Crush element for the rear right quarter of a drone's bumper. It takes the first blow when a 2.15 kg craft meets a wall at 1 m/s. Datum: the rotor's axis; angles from straight outboard, positive to the rear.
- It sits between two flat rails, 17 mm wide and 35 mm apart. Their centre line has a radius of 105.5 mm; at −10.8° it turns into a 500 mm arc bending the other way, up to a joint with the next band 113 mm forward of the axis.
- Hexagonal posts, 5 mm across flats, tie the rails at 23°, 64° and 110°, and 96.5 mm outboard, 72 mm forward. Dropped in from above, they must not turn.
- Locating holes, 2.3 mm, in the lower rail: 4.3 mm from the forward and the last post, 10° and 50° forward of inboard.
- The posts, not this part, carry the screws' clamping.
- Blade tips turn at 88.9 mm radius.
- At most 25 mm beyond the centre line.
- 50 a year; no money for moulds.

One curved, hollow piece with post sleeves inside would need a costly mould, and 50 a year won't pay for it. Laser-sintered PA12 makes it in one go and is tough enough to dent and recover.

The walls are 0.85 mm. The section is open above and below, where the rails close it, and bulges 11.5 mm beyond their edges to a crest with sloping sides, so a blow folds the slopes before it reaches a rail. A row of 8 mm openings at 15 mm pitch pierces the slopes, which softens them and saves mass. Four cross webs keep the section's shape. The inner wall stays at 97 mm radius, 8 mm from the blade tips.

Four sleeves with hexagonal bores, 0.3 mm over the posts, stop the posts turning; a lead-in at the top guides them in. Two 2 mm pegs underneath find the rail's holes. The band is 34.7 mm high, 0.3 mm less than the posts, so it is never clamped. Past the last post it ends in a round nose.

The part in FreeCAD (millimetres):

```python
"""Bumper band B. Rear right.

The origin is on the rotor's axis, level with the underside of the lower rail; z is up, and x runs along the motor's arm, 30 degrees to the rear of straight outboard.
"""

import math
import FreeCAD as App
import Part
from FreeCAD import Vector

LEAD_IN = 0.3
PRINT_PLAY = 0.3  # sintered nylon holds 0.25
PEG_D, PEG_L, PEG_R = 2, 1.4, 4.3  # pegs beside the posts clock the sockets and place the bands
MOTOR_X, MOTOR_Y = 140, 113
ARM_ANGLE = 30
POST_D = 5
RAIL_R, RAIL_W, RAIL_T, WAIST_R = 105.5, 17, 1.5, 500
WAIST_X = MOTOR_X + math.sqrt((RAIL_R + WAIST_R) ** 2 - MOTOR_Y ** 2)  # centre of the waist's arc
WAIST_ANGLE = math.degrees(math.asin(MOTOR_Y / (RAIL_R + WAIST_R)))
POST_L, WAIST_POST_Y, BAND_SLEEVE_D = 35, 41, 8
POST_ANGLES = {"tip": 23, "side": 64, "end": 110}  # about the motor
BUMPER_H = POST_L + 2 * RAIL_T
BAND_BULGE, BAND_SLOPE, BAND_WALL, BAND_END_ANGLE = 11.5, 12.5, 0.85, 40
BAND_BLEND, BAND_HOLES, BAND_HOLE_D, BAND_HOLE_PITCH, BAND_HOLE_OUT = 5, 22, 8, 15, 13.5
BAND_WEBS = (0, 6, 12, 17)  # after so many openings
DOMES = {  # sockets: their kind, and their heading from the cross axis
    "upper": {"end": ("flat", 50), "waist": ("steep", 10)},
}


def place(x=0, y=0, angle=0):
    return App.Placement(Vector(x, y, 0), App.Rotation(Vector(0, 0, 1), angle))


def placed(shape, places):
    """A copy of the shape at each place."""
    return [shape.transformed(p.toMatrix()) for p in places]


def waist_point(y):
    return Vector(WAIST_X - math.sqrt(WAIST_R ** 2 - y ** 2), y, 0)


def post_point(kind):
    if kind == "waist":
        return waist_point(WAIST_POST_Y)
    angle = math.radians(POST_ANGLES[kind])
    return Vector(MOTOR_X + RAIL_R * math.cos(angle), MOTOR_Y + RAIL_R * math.sin(angle), 0)


def post_place(kind):
    p = post_point(kind)
    return place(p.x, p.y, POST_ANGLES.get(kind, 0))


def socket_place(dome, post):
    p = post_point(post)
    return place(p.x, p.y, 180 + DOMES[dome][post][1])


def peg_place(dome, post):
    """A socket's peg on the right bumper."""
    return socket_place(dome, post) * place(PEG_R)


def block(x, y, z):
    """A box between the given bounds."""
    return Part.makeBox(x[1] - x[0], y[1] - y[0], z[1] - z[0], Vector(x[0], y[0], z[0]))


def rod(diameter, z0, z1):
    """A cylinder along z."""
    return Part.makeCylinder(diameter / 2, z1 - z0, Vector(0, 0, z0))


def band_section(inset=0.0):
    """Across the band: x outward from the rail's centre line, z up."""
    half, low, high = RAIL_W / 2, RAIL_T, RAIL_T + POST_L - PRINT_PLAY
    lip, crest, slope = half - 1.36 * inset, half + BAND_BULGE - inset, BAND_SLOPE + 0.39 * inset
    radius = BAND_BLEND - inset
    turn = math.atan2(crest - lip, slope)
    z0 = low + slope + radius * math.tan(turn / 2)  # centres of the blends
    z1 = high - slope - radius * math.tan(turn / 2)

    def blend(z, angle):
        return Vector(crest - radius + radius * math.cos(angle), 0, z + radius * math.sin(angle))

    a, b = Vector(inset - half, 0, low), Vector(lip, 0, low)
    c, d = Vector(lip, 0, high), Vector(inset - half, 0, high)
    edges = [
        Part.LineSegment(a, b),
        Part.LineSegment(b, blend(z0, -turn)),
        Part.Arc(blend(z0, -turn), blend(z0, -turn / 2), blend(z0, 0)),
        Part.LineSegment(blend(z0, 0), blend(z1, 0)),
        Part.Arc(blend(z1, 0), blend(z1, turn / 2), blend(z1, turn)),
        Part.LineSegment(blend(z1, turn), c),
        Part.LineSegment(c, d),
        Part.LineSegment(d, a),
    ]
    return Part.Face(Part.Wire([edge.toShape() for edge in edges]))


def band_station(run):
    """The place on the rail's centre line, x outward, that lies so far from the waist along the row of openings."""
    out = BAND_HOLE_OUT
    angle = math.degrees(run / (WAIST_R - out))
    if angle <= WAIST_ANGLE:
        return place(WAIST_X, 0, -angle) * place(-WAIST_R)
    return place(MOTOR_X, MOTOR_Y, (angle - WAIST_ANGLE) * (WAIST_R - out) / (RAIL_R + out) - WAIST_ANGLE) * place(RAIL_R)


def band_body(inset=0.0):
    """The band's outer body, or what lies so far inside it; its bulge runs out at the last post."""
    home, up = place(MOTOR_X, MOTOR_Y, ARM_ANGLE).inverse(), Vector(0, 0, 1)
    section = placed(band_section(inset), [place(angle=-WAIST_ANGLE - ARM_ANGLE) * place(RAIL_R)])[0]
    run_out = place(angle=POST_ANGLES["end"] - ARM_ANGLE) * place(RAIL_R + RAIL_W / 2 + 0.2, 0, -BAND_END_ANGLE)
    body = section.revolve(Vector(0, 0, 0), up, POST_ANGLES["end"] + WAIST_ANGLE)
    waist = section.revolve(home.multVec(Vector(WAIST_X, 0, 0)), up, WAIST_ANGLE - 0.02)
    body = body.fuse(waist).removeSplitter()
    return body.cut(placed(block((-RAIL_W, 2 * BAND_BULGE), (-inset, RAIL_W), (0, BUMPER_H)), [run_out])[0])


def make_band_a():
    """Rear left."""
    # Half a bumper's crush band, about its motor with x along the arm; hollow, with webs and post sleeves
    home = place(MOTOR_X, MOTOR_Y, ARM_ANGLE).inverse()
    low, high = RAIL_T, RAIL_T + POST_L - PRINT_PLAY
    posts = [home * post_place(kind) for kind in ("waist", *POST_ANGLES)]
    feet = [home * peg_place("upper", post) for post in ("waist", "end")]
    part = band_body().cut(band_body(BAND_WALL))

    added = placed(block((-RAIL_W / 2, RAIL_W / 2), (0, BAND_WALL), (low, high)), posts[-1:])
    # round nose about the last post
    nose = rod(RAIL_W, low, high).cut(rod(RAIL_W - 2 * BAND_WALL, low, high))
    nose = nose.cut(block((-RAIL_W, RAIL_W), (BAND_WALL / 2 - RAIL_W, BAND_WALL / 2), (low, high)))
    added += placed(nose, posts[-1:])
    web = band_section(BAND_WALL / 2).extrude(Vector(0, BAND_WALL, 0))
    added += placed(web, [home * band_station(max(k * BAND_HOLE_PITCH, 0.5)) for k in BAND_WEBS])
    added += placed(rod(BAND_SLEEVE_D, low, high), posts)
    added += placed(block((BAND_WALL / 2 - RAIL_W / 2, 0), (-0.5, 0.5), (low, high)), posts[:-1])
    added += placed(rod(2 * PEG_D, low, low + 2), feet)
    # Pegs that hang from the underside, with a lead-in
    added += placed(rod(PEG_D, low - PEG_L + LEAD_IN, low), feet)
    added += placed(Part.makeCone(PEG_D / 2 - LEAD_IN, PEG_D / 2, LEAD_IN, Vector(0, 0, low - PEG_L)), feet)
    part = part.multiFuse(added).removeSplitter()

    corner = (POST_D + PRINT_PLAY) / 2 / math.cos(math.radians(30))
    points = [Vector(corner * math.cos(math.radians(60 * k)), corner * math.sin(math.radians(60 * k)), 0) for k in range(6)]
    bore = Part.Face(Part.makePolygon(points + points[:1])).extrude(Vector(0, 0, BUMPER_H))
    part = part.cut(placed(bore, posts))
    # A chamfer at the mouth of each bore
    mouth = (POST_D + 0.6) / 2
    lead_in = Part.makeCone(mouth - LEAD_IN, mouth + LEAD_IN, 2 * LEAD_IN, Vector(0, 0, high - 2 * LEAD_IN))
    part = part.cut(placed(lead_in, posts))
    openings = [home * band_station((k + 0.5) * BAND_HOLE_PITCH) * place(BAND_HOLE_OUT) for k in range(BAND_HOLES)]
    return part.cut(placed(rod(BAND_HOLE_D, 0, BUMPER_H), openings))


other = make_band_a()
result = other.mirror(Vector(0, 0, 0), Vector(0, 1, 0))
Part.show(result)
```
